A slewing bearing for a steered vehicle wheel runs 10 mm balls on a 182 mm circle. They are fed in through a reamed 12 mm radial hole in its inner ring, which has a 125 mm bore and is 180.85 mm outside. This part closes that hole and carries the ball groove across it. Balls and plastic spacers pass slowly, in grease; the hard raceway on either side leaves the balls 0.02 mm of play and takes their full load. A 4 mm hole through the ring, parallel to its axis and 74 mm from it, crosses the middle of the radial hole and can be used for locking. Nothing may stand proud of the ring's bore or outside. We need 400 a year.

The plug must fill a hole without becoming part of the raceway. I turn it from 42CrMo4 to 11.96 mm, so it slides into the 12 mm hole by hand. It runs from 63 to 90 mm from the ring's axis. So it stops 0.5 mm short of the bore and about 0.4 mm under the ring's outside.

The groove across its end follows the same 182 mm circle, with a radius of 5.06 mm. That leaves 0.06 mm round a ball, against 0.02 in the raceway, so the ring keeps the load and the plug's edges aren't hammered. The end is induction-hardened because balls still brush it.

A 4 mm cross hole at 74 mm lines up with the ring's hole. One pin through both holds the plug in depth and keeps its groove from turning out of line.

CAD program (FreeCAD, mm):

```python
"""Filling plug."""

import FreeCAD as App
import Part
from FreeCAD import Vector

SLIP = 0.04  # comes off a spigot or a shaft that is pushed in by hand

BALL_D = 10
BALL_CIRCLE = 182
PLUG_GROOVE_R = BALL_D / 2 + 0.06  # relieved: the plug carries no load
RACE_GAP = 1
INNER_BORE, INNER_D = 125, BALL_CIRCLE - RACE_GAP
PLUG_D = 12
INNER_SCREW_R = 74
PLUG_FROM, PLUG_TO = INNER_BORE / 2 + 0.5, INNER_D / 2 - 0.5
PLUG_PIN_HOLE_D = 4
PLUG_EDGE = 0.3

# its z is the ring's radius
plug = Part.makeCylinder((PLUG_D - SLIP) / 2, PLUG_TO - PLUG_FROM, Vector(0, 0, PLUG_FROM))
plug = plug.makeChamfer(PLUG_EDGE, [e for e in plug.Edges if isinstance(e.Curve, Part.Circle)])

groove = Part.makeTorus(BALL_CIRCLE / 2, PLUG_GROOVE_R)
groove.rotate(Vector(0, 0, 0), Vector(1, 0, 0), 90)

pin_hole = Part.makeCylinder(
    PLUG_PIN_HOLE_D / 2, PLUG_D + 1, Vector(0, PLUG_D / 2 + 0.5, INNER_SCREW_R), Vector(0, -1, 0)
)

result = plug.cut(groove).cut(pin_hole)
Part.show(result)
```
